- Number: 500,000 a year, one in each relay.
- Job: insulate a 24 V coil from the upright iron plate behind it, and carry a small lamp board beside the coil.
- Datum: the core's axis where it meets the plate's front face.
- Iron plate: 1.5 mm thick and 15.6 mm wide. Below the coil it continues as two legs, 5.2 to 7.8 mm either side of the axis, down to a deck 12.7 mm below it. From 7.7 mm above the axis the plate bends forward over the coil, with an inner radius of 0.8 mm. Between the legs a foot 6.4 mm wide bends forward from 10.4 mm below the axis.
- Coil: its bobbin is clamped toward the plate by the riveted core, 4.5 mm in diameter, with 0.6 mm left between bobbin and plate. The winding is 14 mm across.
- Bare coil pins, 0.5 mm thick, run down 1.35 mm in front of the plate, 6.6 mm either side, to 11.3 mm below the axis.
- Lamp board: 0.8 mm thick, upright along the coil's right side as you face the plate's front. Its rear end spans from 4.7 mm below the axis to 7.2 mm above, and it is glued in.
- Room: cover walls 8.8 mm either side.

The clamped stack leaves 0.6 mm, so the insulator is a web of that thickness with a 4.7 mm hole for the core. Two legs of the web reach down to 12.4 mm below the axis. Without them the bare coil pins would face the iron legs across less than 1.2 mm of open air.

A web alone could turn round the core. I add a 0.6 mm cheek on each side that reaches back along the plate's edges with 0.1 mm of clearance, so the plate itself locates the part. The cheeks' outer faces are 8.5 mm from the axis, inside the cover. Forward they reach 3.6 mm from the plate and flank the coil.

One cheek also carries the lamp board. Two short rails, 2.2 mm long, form a groove 0.95 mm wide for the 0.8 mm board, which leaves room for glue.

PA6 V0 insulates and doesn't feed a flame. The part is moulded with the tool opening along the core's axis. Cheeks and rails lie along that pull and the web square to it, so no slides are needed.

CAD program (build123d, mm):

```python
"""Holder. The blue insulator between yoke and bobbin; its cheeks flank the coil."""

from build123d import *

BLADE_L = 6.4
BASE_T = 4.2
DECK = BLADE_L + BASE_T
CORE_Z = 23.3
YOKE_T = 1.5
YOKE_W = 15.6
YOKE_R = 0.8
YOKE_H = 10
LEG_W = 2.6
FOOT_Z = DECK - CORE_Z
TOP_BEND_Z = YOKE_H - YOKE_T - YOKE_R
CORE_D = 4.5
WEB_T, CHEEK_T, CHEEK_Y, CHEEK_L, CHEEK_TOP, CHEEK_BOTTOM = 0.6, 0.6, 7.9, 3.6, 9, -10.3
BOARD_T = 0.8
BOARD_BOTTOM = -4.7
BOARD_TOP = 7.2


def mirrored(half):
    """The corners (u, v, radius) of an outline that is symmetric about u = 0."""
    return half + [(-u, v, r) for u, v, r in reversed(half)]


def outline(corners):
    """A face from its corners (u, v, radius)."""
    with BuildSketch() as face:
        Polygon(*[(u, v) for u, v, _ in corners], align=None)
        for u, v, radius in corners:
            if radius:
                fillet(face.vertices().sort_by_distance((u, v, 0))[0], radius)
    return face.sketch


LEG_Y = YOKE_W / 2 - LEG_W

with BuildPart() as holder:
    with BuildSketch(Plane.YZ):  # reaches down the yoke's legs, behind the coil pins
        add(outline(mirrored([(LEG_Y, CHEEK_BOTTOM + 0.5, 0.3), (LEG_Y, FOOT_Z + 0.3, 0.2),
                              (CHEEK_Y, FOOT_Z + 0.3, 0.2), (CHEEK_Y, TOP_BEND_Z, 0)])))
        Circle(CORE_D / 2 + 0.1, mode=Mode.SUBTRACT)
    extrude(amount=WEB_T)
    with BuildSketch(Plane.XZ.offset(CHEEK_Y), Plane.XZ.offset(-CHEEK_Y - CHEEK_T)):
        add(outline([(-YOKE_T, CHEEK_BOTTOM, 0.2), (WEB_T, CHEEK_BOTTOM, 0), (CHEEK_L, -5.6, 0.5),
                     (CHEEK_L, CHEEK_TOP, 0.4), (-YOKE_T, CHEEK_TOP, 0.2)]))
    extrude(amount=CHEEK_T)
    with BuildSketch(Plane.YZ.offset(WEB_T)):  # grooves for the lamp board on the cheek at +Y
        with Locations((CHEEK_Y, (BOARD_TOP + BOARD_BOTTOM) / 2)):
            with GridLocations(0, BOARD_TOP - BOARD_BOTTOM, 1, 2):
                Rectangle(BOARD_T + 0.75, 1.4, align=(Align.MAX, Align.CENTER))
            Rectangle(BOARD_T + 0.15, BOARD_TOP - BOARD_BOTTOM + 0.2, align=(Align.MAX, Align.CENTER), mode=Mode.SUBTRACT)
    extrude(amount=2.2)

result = holder.part
```
